A steering servo stands on a plate above a machined platform, with its pinion in the space between. We need the distance piece that holds plate and platform apart. Three share the job, 900 a year.

The faces are 33 mm apart and parallel. On each post's axis the platform has an M8 thread and the plate a 9 mm hole; an M8 screw of class 8.8 clamps the stack with about 16 kN. The turning pinion comes within 24 mm of that axis.

At peak steering torque the load falls unevenly on the three, and a post must pass on up to about 920 N sideways. The direction reverses all day, so nothing may creep or work loose. The place is dry and under a hood.

The post works as a clamped sleeve: friction at its ends carries the side force, and the screw only pulls. At a friction of 0.15, 16 kN holds 2.4 kN, well above 920 N.

So the ends matter most. The post is turned from S235 bar and faced square to 33 mm; the three must match, or the servo tilts. A 9 mm bore passes the M8 screw freely.

With an outside of 16 mm, each end face keeps 98 mm² inside its chamfers. The clamping force presses it with 163 MPa, under the steel's yield of 235 MPa. It stays 16 mm away from the pinion. A 0.5 mm chamfer on every edge keeps burrs from lifting the faces.

CAD program (OpenSCAD, mm):

```openscad
// Servo post.

$fn = 96;

CLEAR_8 = 9;  // ISO 273 medium clearance hole
LEAD = 0.5;  // lead-in of bores
MOUNT_Z = 360;
MOUNT_T = 20;
SLEW_Z = MOUNT_Z + MOUNT_T + 2;
SLEW_H = 25;
PLATFORM_T = 20;
PLATFORM_SEAT = 2;
PLATFORM_Z = SLEW_Z + SLEW_H - PLATFORM_SEAT;
PLATFORM_TOP = PLATFORM_Z + PLATFORM_T;
SERVO_PLATE_Z = 458;

module sleeve(outside, bore, z0, z1, edge = LEAD) {
    ro = outside / 2;
    ri = bore / 2;
    rotate_extrude()
        polygon([
            [ri + edge, z0], [ro - edge, z0],
            [ro, z0 + edge], [ro, z1 - edge],
            [ro - edge, z1], [ri + edge, z1],
            [ri, z1 - edge], [ri, z0 + edge]
        ]);
}

sleeve(16, CLEAR_8, 0, SERVO_PLATE_Z - PLATFORM_TOP);
```
